Eleven plug-in breakers enter a power shelf through this front plate, which also holds them in. Datum: middle of the shelf's lower front edge; x right, y back, z up; the plate's face is y 0. All in mm.

- Breakers: five at a pitch of 19, x -73.5 to 2.5; six at 28, x 40.5 to 180.5. Behind the face each is 3.2 narrower than its pitch, z 94 to 132. In front, shoulders 0.1 narrower than the pitch stop on the plate. A sprung catch 8 wide hooks behind it at y 1.5, up to z 134.5.
- Pull on a breaker's cable: 100 N.
- A guide cage behind takes three 2.9 screws at x -64, 54.5, 166.5, z 137.5.
- Deck: top z 88.6, screws at x 0.5, 95.5, 190.5, y 20.
- Side wall: x 219.8, M3 at y 8.5, z 110 and 155; its top lip reaches in to x 207.
- Cover: underside z 175.8, M3 at x -70 and 132, y 6.5.
- The next plate starts at x -88.25.
- 1,500 yearly.

Each breaker gets its own window, 0.2 mm clear all round: 16.2 or 25.2 wide and 38.4 high. That leaves 2.8 mm webs between neighbours, more than twice the 1.2 mm sheet, so they can be punched. The shoulders rest on the webs by 1.35 mm a side.

The windows' top edge at z 132.2 gives the catch 2.3 mm of hold. A pull of 100 N presses on 8 x 2.3 mm, about 5 MPa. The bare 1.2 mm thickness leaves the catch 0.3 mm to drop in behind. The powder coat must stay within 0.08 mm a face: that leaves 0.14 mm there and 0.12 mm round the breakers, so both still fit.

Three flanges tie the plate to its surroundings. The bottom one is 26 deep to reach the deck's screws at y 20, with countersunk holes. Those at the side and top are 14 deep and carry drawn M3 collars. The top one stops at x 206.5, short of the case's lip. The left edge is plain and leaves a 0.5 mm seam.

Material: galvanised steel, punched, folded, powder coated. The countersinks and the M3 threads are masked and stay bare zinc, so that the toothed screws bond the plate to earth.

CAD program (FreeCAD, mm):

```python
"""DC plate."""

import math

import FreeCAD as App
import Part
from FreeCAD import Vector

X, Y, Z = Vector(1, 0, 0), Vector(0, 1, 0), Vector(0, 0, 1)

WIDTH = 442
HEIGHT = 177
SHEET = 1.2
BEND = 2 * SHEET
LIP, SILL = 14, 26  # flanges
SIDE, INSIDE, TOP = WIDTH / 2, WIDTH / 2 - SHEET, HEIGHT - SHEET
LIP_SCREW = 8.5  # from a flange's back to its screws
SEAM_X, SEAM = -88, 0.5  # between the AC and DC plates
M3_CLEAR = 3.4
SUNK_HEAD = 5.4  # low heads, for thin sheet
SUNK_HOLE = 3.7
BAY_PITCH = 95
BAY_H = 42.5
PARTITION_X = [BAY_PITCH * (k - 2) for k in range(5)]
ROW_Z = [SHEET, SHEET + BAY_H + SHEET]
DECK_Z = ROW_Z[1] + BAY_H + SHEET  # top of the upper deck
FIX_X, FIX_Y = 0.5, (20, 236)  # collars in a partition's flanges
NARROW, WIDE = 19, 28
NARROW_X = [-73.5 + NARROW * k for k in range(5)]
WIDE_X = [40.5 + WIDE * k for k in range(6)]  # the last two are the battery's
BREAKER_Z = (94, 132)
TAIL_STEP, TAIL_PLAY = 1.6, 0.2  # a side: behind the plate a breaker is narrower than its nose
WINDOW_Z = (BREAKER_Z[0] - TAIL_PLAY, BREAKER_Z[1] + TAIL_PLAY)
CAGE_FIX_X = (-64, 54.5, 166.5)
CAGE_FIX_Z = 137.5
COVER_FRONT = 6.5
COVER_DC = [(x, COVER_FRONT) for x in (-70, 132)]
DC_SIDE = [(LIP_SCREW, 110), (LIP_SCREW, 155)]
SILL_SCREWS = [(x + FIX_X, FIX_Y[0]) for x in PARTITION_X]
CAGE_SCREWS = [(x, CAGE_FIX_Z) for x in CAGE_FIX_X]


def flange(start, end, out, up, leg, t=SHEET):
    """A square bend and its leg. start and end lie on the sharp outer corner; out points off the base, up along the leg."""
    start, end = Vector(*start), Vector(*end)
    s = math.sqrt(0.5)

    def at(u, v):
        return start + out * u + up * v

    outside = Part.Arc(at(-2 * t, 0), at(2 * t * (s - 1), 2 * t * (1 - s)), at(0, 2 * t))
    tip = Part.makePolygon([at(0, 2 * t), at(0, leg), at(-t, leg), at(-t, 2 * t)])
    inside = Part.Arc(at(-t, 2 * t), at(t * (s - 2), t * (2 - s)), at(-2 * t, t))
    root = Part.LineSegment(at(-2 * t, t), at(-2 * t, 0))
    wire = Part.Wire([outside.toShape()] + tip.Edges + [inside.toShape(), root.toShape()])
    return Part.Face(wire).extrude(end - start)


def collars(body, spots, inward, t=SHEET):
    """Drawn collars, tapped M3, in a sheet. spots lie on its outer face; inward points into it."""
    depth = t + 1.1
    body = body.fuse([Part.makeCylinder((3 + t) / 2, depth, p, inward) for p in spots])
    return body.cut([Part.makeCylinder(3 / 2, depth, p, inward) for p in spots])


def cell_width(pitch):
    return pitch - 2 * (TAIL_STEP - TAIL_PLAY)


# A face with flanges to the chassis side, the cover and the deck; inner is the x where it ends.
inner = SEAM_X + SEAM / 2
outer, low, high = INSIDE - BEND, DECK_Z + BEND, TOP - BEND
plate = Part.makeBox(outer - inner, SHEET, high - low, Vector(inner, 0, low)).multiFuse([
    flange((INSIDE, 0, low), (INSIDE, 0, high), X, Y, LIP),
    flange((inner, 0, TOP), (SIDE - LIP - SEAM, 0, TOP), Z, Y, LIP),
    flange((inner, 0, DECK_Z), (outer, 0, DECK_Z), -Z, Y, SILL),
])

for xs, pitch in ((NARROW_X, NARROW), (WIDE_X, WIDE)):
    width = cell_width(pitch)
    plate = plate.cut([
        Part.makeBox(width, SHEET, WINDOW_Z[1] - WINDOW_Z[0], Vector(x - width / 2, 0, WINDOW_Z[0]))
        for x in xs
    ])

plate = collars(plate, [Vector(x, y, TOP) for x, y in COVER_DC], -Z)
plate = collars(plate, [Vector(INSIDE, y, z) for y, z in DC_SIDE], -X)

holes = []
for x, y in SILL_SCREWS[2:]:
    top = Vector(x, y, DECK_Z + SHEET)
    holes.append(Part.makeCylinder(SUNK_HOLE / 2, SHEET, top, -Z))
    holes.append(Part.makeCone(SUNK_HEAD / 2, 0, SUNK_HEAD / 2, top, -Z))  # 90 degrees
for x, z in CAGE_SCREWS:
    holes.append(Part.makeCylinder(M3_CLEAR / 2, SHEET, Vector(x, 0, z), Y))

result = plate.cut(holes).removeSplitter()
Part.show(result)
```
